- Carries the main switch, charge socket and two power outlets at the tail of an outdoor vehicle, and closes the box behind them.
- Datum: centre of the box's window, 124 wide and 68 high. All that hangs behind the panel must pass through it.
- Box: M4 nuts at x ±71 and 0, y ±43. A foam gasket between box and panel is held at 3 mm by 8 mm spacers on the screws.
- The vehicle's cover has an opening of 168 x 112 in front, and the panel comes out through it.
- Main switch: 22 mm thread, body 42 across behind the panel, nut 27 across flats.
- Three sockets: M20 thread, 26 mm flange behind, nut 24 across flats, screw caps 24 across, turned by hand.
- Rain and spray; hands touch the edges.
- 100 a year.

Everything has to fit inside a 124 x 68 window from behind, so the switch's 42 mm body comes first. I put it at x 28, on the centre line, where it reaches from 7 to 49. The sockets take the other half, two at x -46, 15 above and 15 below the line, and one at x -15 between them. Their centres are at least 30 apart. That leaves 6 mm between the caps, and the nuts' corners still pass each other.

The plate is 160 x 104 with 8 mm corners, 4 mm smaller all round than the opening it comes out through. It covers the window by 18 mm on every side, which gives the foam its width.

I use flat 5052 aluminium, 3.04 thick, because it must press the foam between screws up to 86 apart, at the short sides. It is laser-cut, tumbled so that the edges don't cut hands, and powder-coated. The holes are 22.4 and 20.4, with room for the coating.

CAD program (build123d, mm):

```python
"""Service panel."""

from build123d import *

PLATE = 3.04
CLEAR = {3: 3.4, 4: 4.5, 5: 5.5, 6: 6.6, 8: 8.5, 12: 12.5}  # clearance hole of each screw
DOOR_PITCH = (107, 88)
PANEL = (160, 104)
PANEL_PITCH = (71, 43)
SWITCH_HOLE = 22.4
SOCKET_HOLE = 20.4
SWITCH_X = 28
PANEL_SOCKETS = {"Charge socket": (-46, -15), "Outlet 48 V": (-46, 15), "Outlet 12 V": (-15, 0)}  # across and down
DOOR_SCREWS, PANEL_SCREWS = [[(u * x, v * y) for u in (-1, 0, 1) for v in rows if u or v] for (x, y), rows in ((DOOR_PITCH, (-1, 0, 1)), (PANEL_PITCH, (-1, 1)))]


def hatch(size, screws, hole):
    with BuildSketch() as outline:
        RectangleRounded(*size, 8)
        with Locations(*screws):
            Circle(hole / 2, mode=Mode.SUBTRACT)
    return outline.sketch


with BuildPart() as panel:
    extrude(hatch(PANEL, PANEL_SCREWS, CLEAR[4]), amount=PLATE)
    with Locations((SWITCH_X, 0)):
        Hole(SWITCH_HOLE / 2)
    with Locations(*PANEL_SOCKETS.values()):
        Hole(SOCKET_HOLE / 2)

result = panel.part
```
